We need the front closure of an electric rod actuator. It carries the rod's bushing, seal and front bumper.

Measure from its front face, z = 0, towards the motor.
- Body: a 28 mm bore that steps down at z = 18. A retaining ring lies against z = 0; its opening is about 25 mm, less at its two lugs.
- Rod: 15.9 mm, sliding through at up to 125 mm/s.
- Seal: needs a closed seat of 24 mm diameter from z = 1.5 to 7.5, and a 20 mm opening ahead of it.
- Bushing: 18.04 mm outside, from z = 8 to 15.5, pressed in from behind.
- Bumper: flange 25.6 × 1.5 mm, seated at z = 15.5; its 23.6 mm face ends at z = 18.5.

When the rod overruns, the piston pushes forwards on the bumper with up to 169 N. Bushing and seal must be concentric. Indoor use, light grease. 3,000 a year.

Everything here is round and shares one axis, so the cover is turned from 6061-T6 bar. The outside, the bushing's seat and both grooves are cut in one chucking, which keeps seal and bushing concentric.

The outside is 27.95 mm, a sliding fit in the 28 mm bore, and the length of 18 mm fills the space between ring and step.

The seal's groove leaves a 2 mm wall outside it. Between seal and bushing stands a lip 0.5 mm thick with a 17 mm opening. It stops the bushing at z = 8 and clears the rod by 0.5 mm a side.

The bumper's flange snaps past a 24 mm opening into a groove of 26 × 1.5 mm. A forward blow lands on the solid step at z = 15.5 and passes to the retaining ring through the front face. The retaining lip behind the flange takes none of it.

CAD program (build123d, mm):

```python
"""Rod cover."""

from math import dist
from build123d import *

EDGE, LEAD_IN = 0.3, 0.5  # chamfers
FRONT_BORE, FRONT_DEPTH = 28, 21
RING_AT = 1.8
RING_T = 1.2
COVER_AT = RING_AT + RING_T
COVER_L, COVER_MOUTH, COVER_LIP = FRONT_DEPTH - COVER_AT, 20, 24
SEAL_GROOVE_D, SEAL_Z, SEAL_W = 24, 1.5, 6
BUSH_D = 18
BUSH_L = 7.5
BUSH_Z = 8
BUSH_STOP = 17
BUMPER_FLANGE_T = 1.5
BUMPER_Z, BUMPER_GROOVE_D = BUSH_Z + BUSH_L, 26
COVER_OUT = [(FRONT_BORE - 0.05, 0, EDGE), (FRONT_BORE - 0.05, COVER_L, LEAD_IN)]
COVER_IN = [(COVER_MOUTH, 0, EDGE), (COVER_MOUTH, SEAL_Z + SEAL_W), (BUSH_STOP, SEAL_Z + SEAL_W), (BUSH_STOP, BUSH_Z),
            (BUSH_D, BUSH_Z), (BUSH_D, BUMPER_Z, EDGE), (COVER_LIP, BUMPER_Z), (COVER_LIP, COVER_L, EDGE)]
CUT = Mode.SUBTRACT


def chamfered(corners):
    """The (diameter, z) points of a run of corners, with their chamfers worked out."""
    points = [corners[0][:2]]
    for before, (d, z, *size), after in zip(corners, corners[1:], corners[2:]):
        if not size:
            points.append((d, z))
            continue
        for to_d, to_z, *_ in (before, after):
            share = size[0] / dist((d / 2, z), (to_d / 2, to_z))
            points.append((d + (to_d - d) * share, z + (to_z - z) * share))
    return points + [corners[-1][:2]]


def half_section(outside, inside=None):
    """The sketch of a turned piece."""
    loop = outside + (inside or [(0, outside[0][1]), (0, outside[-1][1])])[::-1]
    with BuildSketch(Plane.XZ) as section:
        Polygon(*[(d / 2, z) for d, z in chamfered([loop[-1], *loop, loop[0]])[1:-1]], align=None)
    return section.sketch


def band(inner, outer, z, width):
    """The sketch of a plain ring or groove."""
    return half_section([(outer, z), (outer, z + width)], [(inner, z), (inner, z + width)])


with BuildPart() as cover:
    revolve(half_section(COVER_OUT, COVER_IN), Axis.Z)
    revolve(band(0, SEAL_GROOVE_D, SEAL_Z, SEAL_W), Axis.Z, mode=CUT)
    revolve(band(0, BUMPER_GROOVE_D, BUMPER_Z, BUMPER_FLANGE_T), Axis.Z, mode=CUT)

result = cover.part
```
